We need, 3,000 times a year, the rubbing part of a holding brake that keeps a motor shaft still against at least 2.39 N·m when power fails. Springs press it with 223 N between a steel armature, 32.5 mm inside and 4.8 mm thick, and a fixed steel plate with a 46 mm bore; spacers 9.42 mm long set the distance from the plate to the magnet's shim, of which 0.12 mm has to stay free as stroke. It rides on a steel hub, 36 mm square with its corners turned to 44 mm, and three 7 mm spacers on a 65 mm circle leave it 58 mm of room.

Two rubbing faces double the torque of one: 2 × 0.28 × 223 N × 25.2 mm = 3.15 N·m, a third above the need. The friction value has to be tested on the finished brake.

A phenolic friction compound, pressed in a shut mould, makes the whole disc in one piece, with no lining to bond on. At 57 mm across it clears the spacers. On the plate's side it rubs from 46 to 57 mm, 890 mm², at 0.25 MPa.

Thickness is what remains of the stack: 9.42 − 4.8 − 0.12 = 4.5 mm. The pressing carries 0.3 mm extra on each face and is faced to size, because any error goes straight into the stroke.

The moulded square has 0.25 mm of play, so the disc floats and settles flat. The price is about 0.6° of lash each way.

The model, in CadQuery:

```python
"""Friction disc. Faced on both sides: its thickness is part of the air gap."""

from math import radians, sqrt, tan
import cadquery as cq

DRAFT = 0.5
BRAKE_D = 73
DISC_T = 4.5
DISC_D = 57
DISC_PLAY = 0.25  # the moulded disc floats on its hub; that gives 0.6 degrees of lash each way, and the armature's own play on the spacers brings it to 0.7
SQUARE_HUB = 36
SQUARE_HUB_D = 44


def slope(length, degrees):
    """What a diameter changes by over a drafted length."""
    return 2 * length * tan(radians(degrees))


def hub_square(play, z, growth=0):
    """The hub's outline, widened by the play. It stands on a corner, so that the keyway in the steel hub's bore lies in full metal."""
    half = (SQUARE_HUB + play + growth) / 2
    radius = SQUARE_HUB_D / 2 + play + growth / 2
    flat = sqrt(radius**2 - half**2)
    mid = radius / sqrt(2)
    return (
        cq.Workplane(cq.Plane(origin=(0, 0, z), xDir=(1, 1, 0), normal=(0, 0, 1)))
        .moveTo(half, flat)
        .threePointArc((mid, mid), (flat, half))
        .lineTo(-flat, half)
        .threePointArc((-mid, mid), (-half, flat))
        .lineTo(-half, -flat)
        .threePointArc((-mid, -mid), (-flat, -half))
        .lineTo(flat, -half)
        .threePointArc((mid, -mid), (half, -flat))
        .close()
        .val()
    )


DISC_STOCK = 0.3


def pressed_friction_disc():
    back, front = -DISC_STOCK, DISC_T + DISC_STOCK
    opening = cq.Solid.makeLoft(
        [hub_square(DISC_PLAY, back), hub_square(DISC_PLAY, front, slope(front - back, DRAFT))]
    )
    return (
        cq.Workplane("XZ")
        .polyline([(0, back), ((DISC_D - slope(front - back, 1)) / 2, back), (DISC_D / 2, front), (0, front)])
        .close()
        .revolve(360, (0, 0, 0), (0, 1, 0))
        .cut(cq.Workplane(obj=opening))
    )


faced = cq.Workplane("XY").circle(BRAKE_D / 2).extrude(DISC_T)

result = pressed_friction_disc().intersect(faced)
```
